- Hides the oil plug in the side of a robot's wrist, so that dirt does not pack its hexagon socket and nobody opens it by mistake.
- Seat: a flat machined face, 30 mm wide and 36 mm high. Datum is its centre.
- The M10 plug lies flush with the face, 8 mm above the datum.
- Two M4 threads, 8 mm deep, lie 8 mm left and right of the datum.
- It comes off at each oil change and gets wiped with the wrist; food crates pass just below, so flaking paint is unwelcome.
- No load, no pressure: the plug does the sealing.
- One per robot, 400 a year.

The plug's far edge lies 8 + 5 = 13 mm from the centre of the face. A disc of 28 mm reaches 14 mm, so it just covers the plug and stays 1 mm inside the machined face at the sides.

The two 4.5 mm holes sit on the disc's own diameter, which leaves 3.75 mm of metal outside them and lets the M4 heads lie wholly on the disc. The piece is symmetrical and cannot be fitted wrongly.

Stainless steel 304 needs no coating, so nothing can flake off above the crates. Sheet of 2 mm stays flat under two screws. It is laser-cut, and its edges are broken by tumbling because fitters handle it.

The model, in CadQuery:

```python
"""Port cover."""

import cadquery as cq

CLEAR = {3: 3.4, 4: 4.5, 5: 5.5, 6: 6.6, 8: 9, 10: 11, 12: 13.5, 14: 15.5, 16: 17.5, 20: 22}
PORT_D = 28
PORT_SCREWS = [(-8, 0), (8, 0)]
THIN = 2

result = (
    cq.Workplane("XY")
    .circle(PORT_D / 2)
    .extrude(THIN)
    # Laser-cut holes.
    .faces(">Z")
    .workplane(origin=(0, 0, THIN))
    .pushPoints(PORT_SCREWS)
    .hole(CLEAR[4])
)
```
